The nose of a racing quadcopter holds and guards its camera. Datum: centre of the deck's upper face; x left, y aft, z up; mm.

- M5 bolts at (±15.25, -61.5) rise 12.3 above the deck. Their flanged nuts are 11.8 across and 6.8 high.
- Two steel plates end at y = -67.5: one at z = 0 to -4.76, one at -25.76 to -30.52.
- Camera: 14 square, sharp corners; lens under 11.5 across, 7 ahead of the body; an M2 screw each side, 2.5 behind the body's front. It looks 45° up.
- Its lead enters between the plates, near x = 0.
- A battery reaches y = -55. Propellers 178 across turn about (±104.8, -101.4).
- Top below z = 32.
- Knock: 500 N straight down the line of sight.
- Outdoors. 100 a year, so no tooling.

The knock should end in the steel, not in the bolts. I put the lens at y = -82, z = 19.5, so its axis meets the deck 5 mm behind the plates' edge and the force presses the mount down and back. A chin reaches to z = -29, over the end of the lower plate. It stands 0.2 mm off the plates, while the 6.2 mm bolt holes give 0.6 mm of play, so it lands first, with a lead of 0.4 mm. Sintering holds a size to about 0.3 mm: holes of 5.6 mm would leave a lead of only 0.1 mm, and on some mounts the bolts would take the knock.

Sintered PA12 is tough and makes the tilted pocket without a mould. The pocket is 14.4 mm square with 0.4 mm corners and is open behind, so the camera goes in from below before the mount is fitted. The lens ends level with a 16 mm ring, whose flat face takes 500 N at about 10 MPa.

The ears are 4 mm thick under the nuts, so the bolts stand 1.5 mm out. With a radius of 6.1 mm, they clear the propellers by 2.9 mm. A groove 6 mm wide takes the lead down behind the chin.

The model, in build123d:

```python
"""Camera mount. A head round the tilted camera, and a chin that a knock presses onto the noses of both plates."""

import math
from build123d import *

M2_CLEAR = 2.4
LEAD_IN = 0.4
BOLT_X, BOLT_Y = 15.25, 61.5
LAYER_T, PACKING_T = 8, 5
PLATE_W = 44
PLATE_L = 135
BAY_H = PACKING_T + 2 * LAYER_T
FOOT_R, FOOT_EDGE, FOOT_TAIL_R = 6.1, 0.6, 4
SEAT_H, NUT_ROOM_D = 4, 13.2
FOOT_HOLE_D = 6.2  # 0.6 of play round the bolts, so that the chin lands first even with sintering's 0.3
FOOT_BLEND = 1.5  # where the foot meets the head
NOSE_PLAY = 0.2  # to the plates' ends: less than the bolts have in the feet, so that a knock goes into the steel
LENS_Y, LENS_Z, CAMERA_TILT = -82, 19.5, 45
RING_D, RING_EDGE, LENS_D = 16, 0.6, 11.6
CHIN_SLOPE, CHIN_DROP, CHIN_EDGE = 24, 29, 1.2  # the flat front falls away from the line of sight
HEAD_ROWS = [  # depth, height over the line of sight, upper width and corner radius, lower width and corner radius
    (0, 8, 16, 7.8, 16, 7.8),
    (10, 10.6, 19, 4, 19.5, 3),
    (14, 11.2, 20, 4, 19, 2.5),
    (45, 10.5, 20, 4, 13, 2.5),
]
CAMERA_TAIL = (4, 69)  # where the foot runs into the head
MOUNT_BACK_Y = FOOT_R - BOLT_Y  # level with the ears, which leaves the deck free for a battery of 110
CAMERA_POCKET, CAMERA_DEPTH, POCKET_R = 14.4, 7, 0.4  # takes a square-cornered 14 mm nano camera, its lens level with the ring
CAMERA_SCREW_DEPTH = 9.5  # the camera's own M2 screw on each side
GROOVE_W, GROOVE_DEPTH, GROOVE_DROP = 6, 3, 13  # way of the camera's lead
UP = (Align.CENTER, Align.CENTER, Align.MIN)
DOWN = (Align.CENTER, Align.CENTER, Align.MAX)


def polar(start, angle, along, across=0):
    """The point that lies along a heading from start, and across it to the left."""
    c, s = math.cos(math.radians(angle)), math.sin(math.radians(angle))
    return (start[0] + along * c - across * s, start[1] + along * s + across * c)


def meet(a, heading_a, b, heading_b):
    """Where the lines through a and b cross."""
    dx, dy = polar((0, 0), heading_b, 1)
    run = ((b[0] - a[0]) * dy - (b[1] - a[1]) * dx) / math.sin(math.radians(heading_b - heading_a))
    return polar(a, heading_a, run)


def rounded_outline(corners):
    """A sketch through (point, radius) corners."""
    with BuildSketch(mode=Mode.PRIVATE) as sketch:
        Polygon(*[point for point, _ in corners], align=None)
        for point, radius in corners:
            if radius:
                fillet(sketch.vertices().sort_by_distance((*point, 0))[0], radius)
    return sketch.sketch


def about_y(half):
    """The corners on the +x side, and then their mirror images."""
    return half + [((-x, y), r) for (x, y), r in reversed(half)]


def edges_in(piece, plane):
    return piece.edges().filter_by(lambda e: all(abs(plane.to_local_coords(e @ t).Z) < 1e-3 for t in (0, 0.4, 1)))


BOLT = (BOLT_X, BOLT_Y)
LENS = Plane((0, LENS_Y, LENS_Z), x_dir=(1, 0, 0), z_dir=(0, *polar((0, 0), 180 - CAMERA_TILT, 1)))


def mount_foot(tail, way, thickness):
    """An ear round each main bolt of one end (way: -1 nose, 1 tail), drawn out toward that end."""
    to_ear = math.degrees(math.atan2(BOLT_Y - tail[1], BOLT_X - tail[0]) + math.asin(FOOT_R / math.dist(BOLT, tail)))
    half = [(meet(tail, to_ear, (0, BOLT_Y - FOOT_R), 0), FOOT_R), (tail, FOOT_TAIL_R)]
    with BuildPart(mode=Mode.PRIVATE) as foot:
        extrude(rounded_outline([((way * x, way * y), r) for (x, y), r in about_y(half)]), amount=thickness)
        fillet(foot.edges().group_by(Axis.Z)[-1], FOOT_EDGE)
    return foot.part


def nut_seats(way):
    """What a mount's foot leaves free for its two bolts, the nuts and their socket."""
    with BuildPart(mode=Mode.PRIVATE) as room:
        with Locations((-BOLT_X, way * BOLT_Y), (BOLT_X, way * BOLT_Y)):
            Cylinder(FOOT_HOLE_D / 2, SEAT_H, align=UP)
            Cone(FOOT_HOLE_D / 2 + LEAD_IN, FOOT_HOLE_D / 2, LEAD_IN, align=UP)
            with Locations((0, 0, SEAT_H)):
                Cylinder(NUT_ROOM_D / 2, BAY_H, align=UP)
    return room.part


def plate_room(way):
    """What a mount leaves free under the deck, for the ends of the plates."""
    with BuildPart(mode=Mode.PRIVATE) as room:
        with Locations((0, way * ((PLATE_L - PLATE_W) / 2 + NOSE_PLAY), 0)):
            Box(PLATE_W, PLATE_W, PLATE_W, align=DOWN)
    return room.part


def head_section(depth, up, top_w, top_r, low_w, low_r):
    """The camera mount across its line of sight."""
    down = RING_D / 2 + depth * math.tan(math.radians(CHIN_SLOPE))
    return LENS.offset(-depth) * rounded_outline(about_y([((low_w / 2, -down), low_r), ((top_w / 2, up), top_r)]))


with BuildPart() as mount:
    loft([head_section(*row) for row in HEAD_ROWS], ruled=True)
    fillet(edges_in(mount, LENS), RING_EDGE)
    add(mount_foot(CAMERA_TAIL, -1, SEAT_H))
    fillet(mount.edges(Select.NEW).filter_by_position(Axis.Z, FOOT_EDGE, BAY_H), FOOT_BLEND)
    split(bisect_by=Plane.XY.offset(-CHIN_DROP), keep=Keep.TOP)
    split(bisect_by=Plane.XZ.offset(-MOUNT_BACK_Y), keep=Keep.TOP)
    add(plate_room(-1), mode=Mode.SUBTRACT)
    fillet(edges_in(mount, Plane.XY.offset(-CHIN_DROP)).sort_by(Axis.Y)[:-1], CHIN_EDGE)
    add(nut_seats(-1), mode=Mode.SUBTRACT)
    with Locations(LENS):
        Cylinder(LENS_D / 2, CAMERA_DEPTH, align=DOWN, mode=Mode.SUBTRACT)
        Cone(LENS_D / 2, LENS_D / 2 + LEAD_IN, LEAD_IN, align=DOWN, mode=Mode.SUBTRACT)
    with BuildSketch(LENS.offset(-CAMERA_DEPTH)):  # the camera goes in from below, before the mount is fitted
        RectangleRounded(CAMERA_POCKET, CAMERA_POCKET, POCKET_R)
    extrude(amount=-HEAD_ROWS[-1][0], mode=Mode.SUBTRACT)
    with Locations(LENS.offset(-CAMERA_SCREW_DEPTH)):
        Cylinder(M2_CLEAR / 2, PLATE_W, rotation=(0, 90, 0), mode=Mode.SUBTRACT)
    with Locations((0, -PLATE_L / 2, 0)):
        Box(GROOVE_W, 2 * GROOVE_DEPTH, GROOVE_DROP, align=DOWN, mode=Mode.SUBTRACT)

result = mount.part
```
